A small loudspeaker sits in a round two-part case inside a soft toy. Design the rear part, which closes off the air behind the cone.

Datum: the plane where the parts meet, on the speaker's axis; "up" is across that axis.
- The front part is 42 mm across, with a rebate 40.1 mm across and 1.4 mm deep, and stands 6 mm forward.
- The speaker is 36 mm across. Its magnet, 16 mm across, reaches 2.7 mm behind the plane, and its two leads need room behind that.
- A 2 mm twin lead leaves at the top, in the plane. The front part has half of a 1.7 mm hole there. A tug must not reach the speaker.
- A 15 mm wide tape comes up in the plane from below and ends 21.5 mm under the axis. It is to be sewn to this part.
- The lead's plug, 11.6 x 5.6 mm and 4.2 mm high, is stuck on the rear.
- The case is pushed into a foam slot about 15 mm thick and 40 mm wide at the axis; each foam wall can give 1 mm. A channel 30 mm wide crosses the slot: it has room for the lead and its plug above and behind the case, and lets the sound out in front.
- 20,000 a year.

An injection-moulded ABS cup, 42 mm across to match the front and 9 mm deep. With the front's 6 mm the case is 15 mm thick, which suits the slot; its 42 mm press each side wall by 1 mm. Walls and floor are 2 mm, so 4.3 mm stays free behind the magnet for the leads.

A lip 39.9 mm across and 1.2 mm high enters the front's rebate with 0.1 mm of play all round. It centres the halves and gives the glue a seat.

At the top the rim has the other half of the 1.7 mm hole. Closed, the case squeezes the 2 mm lead by 0.3 mm, so a tug stops at the jacket. The lip is cut away there.

For the tape, a tab 8 mm wide and 2 mm thick stands out at the bottom, with a 3.5 mm hole 24.5 mm from the axis for the thread. The flat floor takes the plug, which stands out 4.2 mm into the channel. All of it draws straight out of a two-part mould.

The model, in CadQuery:

```python
"""Speaker back. z = 0 is the plane where the parts meet; z points forward along the speaker's axis, and y is up."""

import cadquery as cq

WALL = 2.0
DRAFT = 1.0
LIP_HIGH = 1.2
LIP_PLAY = 0.1
EYELET_D, EYELET_HOLE, EYELET_OUT = 8, 3.5, 3.5
TWIN_D = 2
CABLE_PINCH = 0.3

WIDTH = 42
CORNER = 21
EDGE = 3.5
BASE = -9  # depth, with the sign of the side on which it lies


def tub(inset=0.0):
    """The outside of the half case, or what lies so far inside it."""
    return (
        cq.Workplane("YX")
        .circle(CORNER - inset)
        .extrude(abs(BASE) - inset, taper=DRAFT)
        .faces("<Z")
        .edges()
        .fillet(EDGE - inset)
    )


def cable_notch(y, d):
    """Half of the pinch for a cable in a long wall; it clears the lip too."""
    rod = cq.Workplane("XZ", origin=(0, y, 0)).circle((d - CABLE_PINCH) / 2).extrude(3, both=True)
    blade = cq.Workplane("XY", origin=(0, y, 0)).box(d + CABLE_PINCH, 6, 2, centered=(True, True, False))
    return rod.union(blade)


lip = (
    cq.Workplane("XY")
    .circle(CORNER - (WALL + LIP_PLAY) / 2)
    .circle(CORNER - WALL)
    .extrude(LIP_HIGH)
)

eyelet_y = -WIDTH / 2 - EYELET_OUT
eyelet = (
    cq.Workplane("XY", origin=(0, eyelet_y, -WALL))
    .circle(EYELET_D / 2)
    .extrude(WALL)
    .union(
        cq.Workplane("XY", origin=(0, eyelet_y + 2.5, -WALL))
        .box(EYELET_D, 5, WALL, centered=(True, True, False))
    )
)
eyelet_hole = (
    cq.Workplane("XY", origin=(0, eyelet_y, -WALL - 1))
    .circle(EYELET_HOLE / 2)
    .extrude(WALL + 2)
)

back = (
    tub()
    .union(eyelet)
    .cut(eyelet_hole)
    .cut(tub(WALL))
    .union(lip)
    .cut(cable_notch(WIDTH / 2, TWIN_D))
)

result = back
```
